This part is the body of a small fanless servo motor: it bolts to the machine, holds the stator and front bearing, and sheds the heat. Distances run rearward from the mounting face.
- Mounting: 84 mm square face, four 7 mm holes on a 100 mm circle at 45°, M6 heads reached from behind; pilot 80 j6, 3 mm forward.
- Bearing: 47 mm outside, from 7 to 21 mm, held in front by a 1.75 mm circlip with a 15° bevel.
- Stator: sharp-edged steel stack, 78.1 mm across, from 34 to 92.1 mm. It goes in with the housing hot and must stay tight at 100 °C. Insulated coil ends reach forward to 29 mm; their noses, 8.8 mm wide and 74 mm across the ring, must straddle the housing's stops to set the stator's angle.
- Rear bell: joint at 110.5 mm, 78.46 mm spigot 4.5 mm long with an O-ring, four M4 screws on 74 × 42.4 mm.
- Loads: 605 N across the bearing, 180 N rearward, 11.5 Nm.
- Splash-proof; 10,000 a year.

Heat and 10,000 pieces a year point to a die casting in A380. Flange, bearing hub and sleeve are one piece, so no joint lies between bearing and stator. Slides form hollow corners behind the flange, where the M6 heads go.

The stator's seat is turned to 78.0 mm, a shrink fit of 0.1 mm. The cold hoop stress is at most 0.1 / 78 × 71,000 = 91 MPa, and 0.04 mm of fit remains at 100 °C. Four cast stops carry the stack at 34 mm and, between the noses, set its angle to 0.4°. A 0.2 mm undercut at the seat's foot lets its sharp edge reach them.

The bearing seat is 46.98 mm, with a shoulder of 41 mm bore behind it to take the push. The circlip's groove has a matching 15° flank, which wedges the bearing against that shoulder. At 100 °C the seat outgrows its 0.02 mm fit and leaves the ring 0.016 mm of play, so the ring is also bonded in with retaining compound. The rear bore is 78.5 mm with a tapered lead-in for the O-ring. The M4 holes are blind, so they open no way for water.

The part in build123d (millimetres):

```python
"""Housing."""

import functools
import math
from build123d import *

FLANGE, FLANGE_T, FLANGE_R = 84, 7.5, 4
PILOT_D, PILOT_H = 80, 3
BOLT_CIRCLE, BOLT_HOLE = 100, 7
HALF = FLANGE / 2
STOCK, LEAD_IN, EDGE_BREAK, EDGE_R, BLEND_R = 0.5, 0.5, 0.3, 1, 1.5
CORE_DRAFT = 2
RIB_T = 3
HOUSING_L, FLAT_W, ROUND_D = 110.5, 50, 83.6
ROUND_AT, HOLLOW_R = 31, 7
RECESS_D, RECESS_AT = 54, 1
SHOULDER_D, HUB_D, HUB_AT, HUB_FOOT_D = 41, 55, 24, 61
POCKET_D, POCKET_AT, RIB_AT, RIBS, STOP_R = 70, 1, 19, 4, 9
CAST_BORE = (75.6, 77.55)  # front and rear end of the core
UNDERCUT, UNDERCUT_L = 0.2, 3.5  # at the foot of the stator's seat, so that the stack's sharp edge reaches its stops
FRONT_BEARING, FRONT_BEARING_AT = (20, 47, 14, 28.6), 7
FRONT_SEAT_FIT = 0.02
BORE_CLIP_T = 1.75
CLIP_BEVEL = 15
CLIP_BEVEL_D = 46
CLIP_GROOVE_D, CLIP_GROOVE_END = 50.6, FRONT_BEARING_AT + 0.25
BELL_SCREW_GRID = (74, 42.4)
SPIGOT_D = 78.5
SPIGOT_L = 4.5
RING_LEAD = 1.1
BELL_TAP = (4, 3.3, 10, 12.5)
STATOR_D = 78
STACK_AT = 34


def slope(degrees):
    return math.tan(math.radians(degrees))


def grid(across, up):
    return [(i * across / 2, j * up / 2) for i, j in ((1, 1), (-1, 1), (-1, -1), (1, -1))]


def outline(corners, plane=Plane.XY):
    """A closed sketch through corners (u, v); a third number rounds that corner."""
    with BuildSketch() as sketch:
        with BuildLine():
            Polyline(*dict.fromkeys((round(c[0], 9), round(c[1], 9)) for c in corners), close=True)
        make_face()
        for u, v, radius in (c for c in corners if len(c) == 3):
            fillet(sketch.vertices().sort_by_distance((u, v, 0))[0], radius)
    face = sketch.face()
    return plane * (face if face.normal_at().Z > 0 else -face)


def half_section(corners):
    """Corners (radius, z), to be revolved about z."""
    return outline(corners, Plane.XZ)


@functools.cache
def tapped_hole(thread, drill, thread_depth, drill_depth):
    """A blind tapped hole, from z = 0 downward, with the drill's point."""
    with BuildPart() as hole:
        revolve(half_section([(0, 0), (thread / 2, 0), (thread / 2, -thread_depth), (drill / 2, -thread_depth),
                              (drill / 2, -drill_depth), (0, -drill_depth - 0.3 * drill)]), Axis.Z)
    return hole.part


SEAT_R, SEAT_END = (FRONT_BEARING[1] - FRONT_SEAT_FIT) / 2, FRONT_BEARING_AT + FRONT_BEARING[2]
PILOT_TURNED = [(PILOT_D / 2 - LEAD_IN, -PILOT_H), (PILOT_D / 2, LEAD_IN - PILOT_H), (PILOT_D / 2, 0)]
FRONT_BORED = [(RECESS_D / 2 + EDGE_BREAK, -PILOT_H), (RECESS_D / 2, EDGE_BREAK - PILOT_H), (RECESS_D / 2, RECESS_AT),
               (SEAT_R + LEAD_IN, RECESS_AT), (SEAT_R, RECESS_AT + LEAD_IN), (SEAT_R, SEAT_END), (SHOULDER_D / 2, SEAT_END), (SHOULDER_D / 2, HUB_AT + 1)]
REAR_BORED = [(SPIGOT_D / 2 + LEAD_IN, HOUSING_L), (SPIGOT_D / 2, HOUSING_L - RING_LEAD), (SPIGOT_D / 2, HOUSING_L - SPIGOT_L - 0.2),
              (STATOR_D / 2, HOUSING_L - SPIGOT_L - 1.7), (STATOR_D / 2, STACK_AT + UNDERCUT_L), (STATOR_D / 2 + UNDERCUT, STACK_AT + 0.5),
              (STATOR_D / 2 + UNDERCUT, STACK_AT), (POCKET_D / 2 - 1, STACK_AT)]


def clip_flank(diameter):
    """The circlip's bevel, and the flank of its groove, from their foot out to that diameter."""
    foot = FRONT_BEARING_AT - BORE_CLIP_T
    return [(CLIP_BEVEL_D / 2, foot), (diameter / 2, foot + (diameter - CLIP_BEVEL_D) / 2 * slope(CLIP_BEVEL))]


def cross_section():
    """Four flats, with a hollow corner behind each mounting hole."""
    flat = FLAT_W / 2
    quarter = [(HALF, flat, EDGE_R), (flat, flat, HOLLOW_R), (flat, HALF, EDGE_R)]
    half = quarter + [(-v, u, r) for u, v, r in quarter]
    return outline(half + [(-u, -v, r) for u, v, r in half], Plane.XY.offset(-STOCK))


@functools.cache
def housing_skin():
    corner, root, rear = HALF * math.sqrt(2), POCKET_D / 2, HOUSING_L + STOCK
    with BuildPart() as skin:
        extrude(cross_section(), rear + STOCK)
        revolve(half_section([(0, ROUND_AT - 1.5), (ROUND_D / 2, ROUND_AT, 2), (ROUND_D / 2, rear), (0, rear)]), Axis.Z)
        roots = skin.edges(Select.NEW).filter_by_position(Axis.Z, FLANGE_T, HOUSING_L)
        fillet(roots, EDGE_R)
        with BuildPart():
            with BuildSketch(Plane.XY.offset(-STOCK)):
                RectangleRounded(FLANGE, FLANGE, FLANGE_R)
            extrude(amount=FLANGE_T + 2)
            revolve(half_section([(0, -STOCK), (corner, -STOCK), (corner, FLANGE_T - 0.3), (root, FLANGE_T + 0.3), (0, FLANGE_T + 0.3)]),
                    Axis.Z, mode=Mode.INTERSECT)
        with BuildSketch(Plane.XY.offset(-STOCK)):
            Circle(PILOT_D / 2 + STOCK + 0.1)
        extrude(amount=-PILOT_H, taper=CORE_DRAFT)
    return skin.part


@functools.cache
def housing_front_core():
    recess, seat, front = RECESS_D / 2 - STOCK, FRONT_BEARING[1] / 2 - STOCK, -PILOT_H - STOCK
    with BuildPart() as core:
        revolve(half_section([(0, front), (recess + 0.1, front), (recess - 0.2, RECESS_AT - STOCK, STOCK), (seat + 0.25, RECESS_AT - STOCK),
                              (seat - 0.35, SEAT_END - STOCK, STOCK), (0, SEAT_END - STOCK)]), Axis.Z)
    return core.part


@functools.cache
def housing_rear_core():
    """The bore and the pocket round the hub; four stops behind the hollow corners, and four ribs, are left standing."""
    hole, hub, wall, rear = SHOULDER_D / 2 - STOCK, HUB_D / 2, CAST_BORE[0] / 2, HOUSING_L + STOCK
    with BuildPart() as core:
        revolve(half_section([(0, SEAT_END - STOCK), (hole - 0.2, SEAT_END - STOCK), (hole + 0.1, HUB_AT), (hub, HUB_AT, EDGE_R),
                              (hub + (HUB_AT - POCKET_AT) * slope(CORE_DRAFT), POCKET_AT + 4, BLEND_R), (HUB_FOOT_D / 2, POCKET_AT, BLEND_R),
                              (wall, POCKET_AT, EDGE_R), (CAST_BORE[1] / 2, rear), (0, rear)]), Axis.Z)
        with BuildSketch(Plane.XY.offset(POCKET_AT - 1)):
            with PolarLocations(POCKET_D / 2 + STOP_R - 1, 4, 45):
                Circle(STOP_R)
        extrude(amount=STACK_AT + STOCK - POCKET_AT + 1, taper=CORE_DRAFT, mode=Mode.SUBTRACT)
        with BuildSketch(Plane.XY.offset(POCKET_AT - 1)):
            with PolarLocations((hub + wall) / 2, RIBS):
                Rectangle(wall - hub + 3, RIB_T + 0.5)
        extrude(amount=RIB_AT - POCKET_AT + 1, taper=CORE_DRAFT, mode=Mode.SUBTRACT)
    return core.part


@functools.cache
def housing_casting():
    with BuildPart() as casting:
        add(housing_skin())
        add([housing_front_core(), housing_rear_core()], mode=Mode.SUBTRACT)
    return casting.part


@functools.cache
def make_housing():
    front, rear = -PILOT_H - 1, HOUSING_L + 1
    with BuildPart() as housing:
        add(housing_casting())
        revolve(half_section([(0, front), (FLANGE, front), (FLANGE, 0), *PILOT_TURNED[::-1], *FRONT_BORED, *REAR_BORED[::-1],
                              (FLANGE, HOUSING_L), (FLANGE, rear), (0, rear)]), Axis.Z, mode=Mode.SUBTRACT)
        flange = housing.faces().filter_by(Plane.XY).sort_by(Axis.Z)[1]
        chamfer(flange.outer_wire().edges(), EDGE_BREAK)
        revolve(half_section([*clip_flank(CLIP_GROOVE_D), (CLIP_GROOVE_D / 2, CLIP_GROOVE_END), (CLIP_BEVEL_D / 2, CLIP_GROOVE_END)]), Axis.Z, mode=Mode.SUBTRACT)
        with BuildSketch():
            with PolarLocations(BOLT_CIRCLE / 2, 4, 45):
                Circle(BOLT_HOLE / 2)
        extrude(amount=FLANGE_T + 1, mode=Mode.SUBTRACT)
        with Locations(*[(u, v, HOUSING_L) for u, v in grid(*BELL_SCREW_GRID)]):
            add(tapped_hole(*BELL_TAP), mode=Mode.SUBTRACT)
    return housing.part


result = make_housing()
```
